An asynchronous servo rotor needs its electrical circuit: conductors through a stack of steel sheets, joined at both ends. The stack is 75 mm long and 61.4 mm across, with 28 closed slots, each tapering from 3.2 mm wide at 28.7 mm radius to 1.8 mm at 21.5 mm, and the sheets can be turned against each other before the conductors go in. The stator around it has 36 slots and four poles, and its winding heads leave a 66 mm bore beyond the stack. The rotor runs at 4,050 rpm in closed, hot air without a fan, and must be balanced by adding small washers. The works has no high-conductivity metal for this job. One goes in each of 3,000 motors a year.

Separate bars would need 56 joints with the rings, and each could heat up. Bars and rings are therefore die cast in one through the stack.

The bars are skewed by 10 degrees, one stator slot, which evens out the torque as the slots pass each other. In a four-pole rotor with 28 bars, a ring carries 1/(2 sin(2π/28)) = 2.25 times a bar's current. Each ring has about 74 mm² against a bar's 23 mm², 3.2 times as much, so the rings run cooler than the bars. At 61 mm across they clear the winding heads by 2.5 mm.

Seven blades on each ring stir the closed air, and seven pegs between them, 3.2 mm across, take the balancing washers.

The alloy is the compromise. A380 casts well but conducts less than half as well as pure aluminium, so slip and rotor heat rise and the motor's continuous rating suffers.

The model, in CadQuery:

```python
"""Cage."""

from math import hypot, radians, tan
import cadquery as cq

POCKET_DRAFT = 3
STACK_L = 75
SLOTS = 36
BARS, BAR_TOP, BAR_FOOT, SKEW = 28, (28.7, 1.6), (21.5, 0.9), 360 / SLOTS  # a bar's two ends: centre radius, half width; 0.4 of iron closes each slot
END_RING, END_RING_L, END_RING_LAND, BLADES, BLADE = (19.5, 30.5), 7, 2, 7, (8, 2.5, 8)
PEG_D, PEG_L = 3.2, 5  # between the blades, for balancing washers


def outline(points):
    """A half section's corners (radius, z); a third number chamfers that corner."""
    corners = []
    for k, (r, z, *edge) in enumerate(points):
        if not edge:
            corners.append((r, z))
            continue
        for r1, z1, *_ in (points[k - 1], points[(k + 1) % len(points)]):
            part = edge[0] / hypot(r1 - r, z1 - z)
            corners.append((r + (r1 - r) * part, z + (z1 - z) * part))
    return corners


def skewed_bar():
    """A drop-shaped rotor slot on +X."""
    (top, wide), (foot, narrow) = BAR_TOP, BAR_FOOT
    return (
        cq.Workplane("XY")
        .moveTo(foot, -narrow)
        .lineTo(top, -wide)
        .threePointArc((top + wide, 0), (top, wide))
        .lineTo(foot, narrow)
        .threePointArc((foot - narrow, 0), (foot, -narrow))
        .close()
        .twistExtrude(STACK_L, SKEW)
    )


def end_ring():
    """A short-circuit ring with its stirring blades and balancing pegs, standing on z = 0."""
    (inner, outer), slope = END_RING, END_RING_L * tan(radians(POCKET_DRAFT + 1))
    ring = (
        cq.Workplane("XZ")
        .polyline(outline([(inner, 0), (outer, 0), (outer, END_RING_LAND), (outer - slope, END_RING_L, 0.6), (inner + slope, END_RING_L, 0.6)]))
        .close()
        .revolve(360, (0, 0, 0), (0, 1, 0))
    )
    blades = (
        cq.Workplane("XY", origin=(0, 0, END_RING_L))
        .polarArray((inner + outer) / 2, 0, 360, BLADES)
        .slot2D(*BLADE[:2])
        .extrude(BLADE[2], taper=POCKET_DRAFT)
    )
    pegs = (
        cq.Workplane("XY", origin=(0, 0, END_RING_L))
        .polarArray((inner + outer) / 2, 180 / BLADES, 360, BLADES)
        .circle(PEG_D / 2)
        .extrude(PEG_L, taper=POCKET_DRAFT)
    )
    return ring.union(blades).union(pegs)


bar = skewed_bar().val()
bars = cq.Workplane("XY").polarArray(0, 0, 360, BARS).eachpoint(lambda loc: bar.moved(loc))

ring = end_ring()
front = ring.rotate((0, 0, 0), (1, 0, 0), 180)
back = ring.rotate((0, 0, 0), (0, 0, 1), SKEW).translate((0, 0, STACK_L))

result = front.union(bars).union(back)
```
